Each wheel of a pipe trolley runs between two of these parts, which stand out from the trolley's end face. Datum: the wheel's axis.
- End face: vertical steel sheet, 78 mm from the axis, flat from 24 mm below the axis to 43 mm above it.
- Axle: 12 mm, held still; the wheel turns on its own bearings.
- Wheel: 88 mm over its flange; the pair's facing sides are 34 mm apart.
- Rail top: 39 mm below the axis.
- Load: 560 N on a wheel, half to each part, and a side shove of 225 N per wheel.
- The same part must serve left and right, front and back.
- 3,200 a year.

At sixteen to a machine, this should be one flat blank with no bending and no left or right hand. It is laser-cut from 6 mm S235 with a single 12.3 mm hole, then welded on edge to the trolley.

The root runs from 18 mm below the axis to 42 mm above. That gives a 60 mm weld seam, all on the flat of the end face. Downward load is nothing to it: 280 × 78 / (6 × 60²/6) = 6 MPa. The side shove bends it the weak way: 225 × 78 / (60 × 6²/6) = 49 MPa if one of the pair takes it all, still low.

The outer end is rounded at 28 mm, which leaves at least 21 mm of metal around the hole and keeps the lower edge some 11 mm above the rail. The hole has 0.3 mm of play, so the axle still goes in when a welded pair is slightly out of line.

The model, in CadQuery:

```python
"""Wheel ear. About its axle, which runs along z; +y is up, and the root that is welded to the trolley's end face lies toward +x."""

import cadquery as cq

WHEEL_OUT = 78
EAR_T = 6
EAR_R = 28
EAR_ROOT = (-18, 42)
AXLE_HOLE = 12.3

low, top = EAR_ROOT
ear = (
    cq.Workplane("XY")
    .polyline([(-EAR_R, -EAR_R - 3), (WHEEL_OUT, low), (WHEEL_OUT, top), (-EAR_R, top - 6)])
    .close()
    .extrude(EAR_T / 2, both=True)
    .edges("|Z and <X")
    .fillet(EAR_R)
    .faces(">Z")
    .workplane(origin=(0, 0, 0))
    .hole(AXLE_HOLE)
)

result = ear
```
